Each prosthetic hand has two of these rods, 100 a year in all. One joins a swinging rocker to four steel links that close the fingers; the other anchors four similar links in the palm.

Measured across the hand from its centre plane, the links sit at 36.5, 13, -10.5 and -34 mm. They are 1.52 mm thick, in slots 2.2 mm wide, and swing on the rod through 3.1 mm eyes. The plastic on both sides of each slot is reamed to 3.03 mm. The rocker's outer faces are at -38 and 40.5 mm, the palm's at -39.4 and 41.9 mm, and nothing may stand proud of them.

The rod is pushed in from the negative side through all the seats and links, then must stay put without a screw or clip. If one finger takes the whole grip, its link bears on the rod with about 200 N. The joints are unsealed and run without oil.

Steel links rub on this rod dry, so it is 420 stainless, hardened and ground, and that also withstands damp. It is cut from 3 mm rod, 78.5 mm long. That is flush in the rocker and slightly recessed in the palm, so one piece serves both places.

The rod has to slide through all its seats and still hold at the end. Most of it is 3 mm, 0.03 under the seats. Only a band 2.5 mm long, 0.5 mm from one end, is knurled up to 3.06 mm. That end goes in last and bites into the outermost seat, and the other seats stay unscored. The knurl is made before hardening.

Strength is no concern: 200 N over a 2.2 mm slot bends the rod with 200 × 2.2 / 4 / 2.65 = 42 MPa. Both ends have 0.3 mm chamfers to find the next hole.

The model, in FreeCAD:

```python
"""Cross rod. Slides through its eyes, and is knurled at the end that goes in last. Z runs along the rod from that end, which lies at -38 mm from the hand's centre plane."""

import FreeCAD as App
import Part
from FreeCAD import Vector

PRESS = 0.03
SNUG = 0.03  # reamed seat through which a rod or dowel slides
FINGER_Y = [36.5 - 23.5 * k for k in range(4)]
PIN_D = 3
KNURL_L = 2.5  # each pin and rod of the hand bites into one of its seats with a straight knurl
ROD_Y = (FINGER_Y[3] - 4, FINGER_Y[0] + 4)
ROD_KNURL_D = PIN_D + SNUG + PRESS
CROSS_KNURL = 0.5


def pin(d, long):
    piece = Part.makeCylinder(d / 2, long)
    return piece.makeChamfer(d / 10, [e for e in piece.Edges if isinstance(e.Curve, Part.Circle)])


long = ROD_Y[1] - ROD_Y[0]
start = CROSS_KNURL

piece = pin(PIN_D, long)
knurl = Part.makeCylinder(ROD_KNURL_D / 2, KNURL_L, Vector(0, 0, start))

result = piece.fuse(knurl).removeSplitter()
Part.show(result)
```
